This pinion sits on the 1 mm steel shaft of a small brushed motor and starts a servo's reduction. Heights are in mm from the motor's front boss.

1. It drives a 48-tooth wheel, module 0.25, 20°, shift -0.45, its teeth thinned by 0.075 for backlash, on an axis 7.25 away, from 0.4 to 1.2.
2. The shaft ends at 1.35; a roof lies at 1.6.
3. With the pinion fitted, the motor is pushed up through a 4.02 bore.
4. Motor stall torque is 3.6 mN m; speed reaches 23,000 rpm, with frequent reversals.
5. The wheel is lowered into mesh from above.
6. It must hold on the plain shaft without a key, and 100,000 are needed a year.

The distance and the wheel leave 10 teeth of module 0.25. So few teeth would be undercut, so the profile is shifted +0.45. The tip circle is then 3.22 mm, which passes the 4.02 mm bore.

At stall the teeth carry only 3.6 mN m / 1.25 mm = 2.9 N. A length of 1.2 mm covers the 0.8 mm wheel with some margin at both sides, and the top is chamfered so that the wheel slides down into mesh.

The grip is the harder question, with 0.49 mm of metal between bore and tooth root. The bore is reamed to 0.985 mm, a 0.015 mm press on the shaft. That stretches the bore by up to 1.5%, beyond the elastic range. The 42CrMo4 moulding is therefore left as sintered: a soft hub yields and holds, where a hardened one could crack. Small chamfers at both ends of the bore start the shaft straight.

The part in build123d (millimetres):

```python
"""Motor pinion. z = 0 is its underside, 0.15 mm above the motor's front boss."""

from collections import namedtuple
from math import acos, cos, hypot, pi, radians, sin, sqrt, tan
from build123d import *

edge_break = 0.1
Gear = namedtuple("Gear", "module teeth shift tip_d root_d backlash")
pressure_angle, root_round = 20, 0.55  # the root's round rises by this share of the module, or to the base circle
motor_pinion = Gear(0.25, 10, 0.45, 3.22, 1.96, 0)


def pitch_r(gear):
    return gear.module * gear.teeth / 2


def base_r(gear):
    return pitch_r(gear) * cos(radians(pressure_angle))


def tip_r(gear):
    return gear.tip_d / 2


def root_r(gear):
    return gear.root_d / 2


motor_pinion_h = 1.2
motor_pinion_bore = 0.985


def polar(r, angle):
    return r * cos(angle), r * sin(angle)


def half_section(x, *corners):
    """Half the section of a round feature that stands at x on the centre plane, from (radius, height) pairs."""
    with BuildSketch(Plane.XZ, mode=Mode.PRIVATE) as profile:
        Polygon((x, corners[0][1]), *[(x + r, z) for r, z in corners], (x, corners[-1][1]), align=None)
    return profile.sketch


def half_tooth(gear, r):
    """Half the angle that an involute tooth spans at radius r."""
    a, b = radians(pressure_angle), acos(min(1, base_r(gear) / r))
    thickness = gear.module * (pi / 2 + 2 * gear.shift * tan(a)) - gear.backlash
    return thickness / (2 * pitch_r(gear)) + tan(a) - a - tan(b) + b


def teeth_outline(gear, z=0.0):
    """Involute flanks, tip lands and round roots; the first tooth is on +x."""
    pitch, base, steps = 2 * pi / gear.teeth, base_r(gear), 6
    foot = max(base, root_r(gear) + root_round * gear.module)
    first, last = (sqrt(r * r - base * base) for r in (foot, tip_r(gear)))
    radii = [hypot(base, first + (last - first) * (n / steps) ** 0.7) for n in range(steps + 1)]
    edges = []
    for k in range(gear.teeth):
        rising, falling = ([Vector(*polar(r, k * pitch + side * half_tooth(gear, r)), z) for r in radii] for side in (-1, 1))
        land, root, next_foot = (Vector(*polar(*at), z) for at in ((tip_r(gear), k * pitch), (root_r(gear), (k + 0.5) * pitch), (foot, (k + 1) * pitch - half_tooth(gear, foot))))
        edges += [Edge.make_spline(rising), Edge.make_three_point_arc(rising[-1], land, falling[-1]), Edge.make_spline(falling[::-1]), Edge.make_three_point_arc(falling[0], root, next_foot)]
    return Face(Wire(edges))


def pinion(gear, z0, z1):
    """Teeth between two heights, chamfered on top, where the mating wheel comes down into mesh."""
    r, c = tip_r(gear), gear.module / 2
    with BuildPart(mode=Mode.PRIVATE) as teeth:
        extrude(teeth_outline(gear, z0), amount=z1 - z0)
        revolve(half_section(0, (r + c, z0), (r + c, z1 - 2 * c), (r - c, z1)), Axis.Z, mode=Mode.INTERSECT)
    return teeth.part


def bore(d, height):
    r = d / 2
    with BuildPart(mode=Mode.PRIVATE) as hole:
        revolve(half_section(0, (r + edge_break, 0), (r, edge_break), (r, height - edge_break), (r + edge_break, height)), Axis.Z)
    return hole.part


with BuildPart() as gear:
    add(pinion(motor_pinion, 0, motor_pinion_h))
    add(bore(motor_pinion_bore, motor_pinion_h), mode=Mode.SUBTRACT)

result = gear.part
```
